We need the battery door for a driverless pallet stacker, 100 a year. It closes an opening 288 wide and 552 high in a 5 mm steel side panel, with corners of R6, and must lie flush with the panel outside. Heights below are from the sill, the opening's lower edge.

The door stands on the sill. A tongue 180 wide is fixed behind its foot, up to 32, and hooks inside. At the top a bought quarter-turn latch sits on the centre line at 510. Its housing is 22 mm across, with two flats 20 apart, and passes through the door.

Behind the door stand lead cells whose tops are at 408. They give off gas, so leave at least 3,000 mm² open above that height. One person lifts the door away by hand, often with gloves on. Indoor use.

A flat plate can do all of this. I laser-cut it from 5 mm S235, the panel's own thickness, so it lies flush without a frame. It is 285 × 550.5, which leaves 1.5 at each side and at the top; the foot rests on the sill.

Six slots of 76 × 8, in two columns, lie between 410 and 472, just above the cells. Together they open about 3,560 mm². Below them a 120 × 38 hole with round corners takes a gloved hand, as the door weighs about 6 kg. A large hand is about 95 across the knuckles and about 110 in a glove, so the hole leaves it 5 at each side. A hole 82 wide would be 28 too narrow, and not all four fingers would go in.

The latch hole is 22.5 with flats 20.3 apart, so the housing drops in but can't turn. The rims of the plate and of all its openings get a 0.5 chamfer, because hands touch them.

CAD program (CadQuery, mm):

```python
"""Door, drawn where it stands in the truck: y is the height above the floor, with the sill at y = 185, and the door's centre line lies at x = -158. z = 0 is the outer face."""

import cadquery as cq

EDGE_BREAK = 0.5  # ground off the cut edges that a hand meets, before welding and coating
PANEL_T = 5
DOOR_Y, DOOR_W, DOOR_LOW, DOOR_TOP, DOOR_GAP = -158, 288, 185, 737, 1.5
VENT_L, VENT_W, VENT_Z, VENT_STEP, VENT_APART = 76, 8, 626, 27, 132
HAND_HOLE, HAND_HOLE_Z, LATCH_Z, LATCH_HOLE, LATCH_FLATS = (120, 38), 551, 695, 22, 20  # a large hand is about 110 wide in a glove


def door_blank():
    w = DOOR_W / 2 - DOOR_GAP
    panel = (
        cq.Workplane("XY")
        .moveTo(DOOR_Y - w, DOOR_LOW)
        .rect(2 * w, DOOR_TOP - DOOR_GAP - DOOR_LOW, centered=False)
        .extrude(PANEL_T)
        .edges("|Z")
        .fillet(6)
    )
    vents = (
        cq.Workplane("XY", origin=(DOOR_Y, VENT_Z, 0))
        .rarray(VENT_APART, VENT_STEP, 2, 3)
        .slot2D(VENT_L, VENT_W)
        .extrude(PANEL_T)
    )
    hand_hole = (
        cq.Workplane("XY", origin=(DOOR_Y, HAND_HOLE_Z, 0))
        .rect(*HAND_HOLE)
        .extrude(PANEL_T)
        .edges("|Z")
        .fillet(15)
    )
    latch = cq.Workplane("XY", origin=(DOOR_Y, LATCH_Z, 0))
    latch_flats = latch.rect(LATCH_FLATS + 0.3, 2 * LATCH_HOLE).extrude(PANEL_T)  # two flats keep the latch from turning
    latch_hole = latch.circle(LATCH_HOLE / 2 + 0.25).extrude(PANEL_T).intersect(latch_flats)
    return panel.cut(vents).cut(hand_hole).cut(latch_hole)


blank = door_blank()

result = blank.faces("|Z").edges().chamfer(EDGE_BREAK)
```
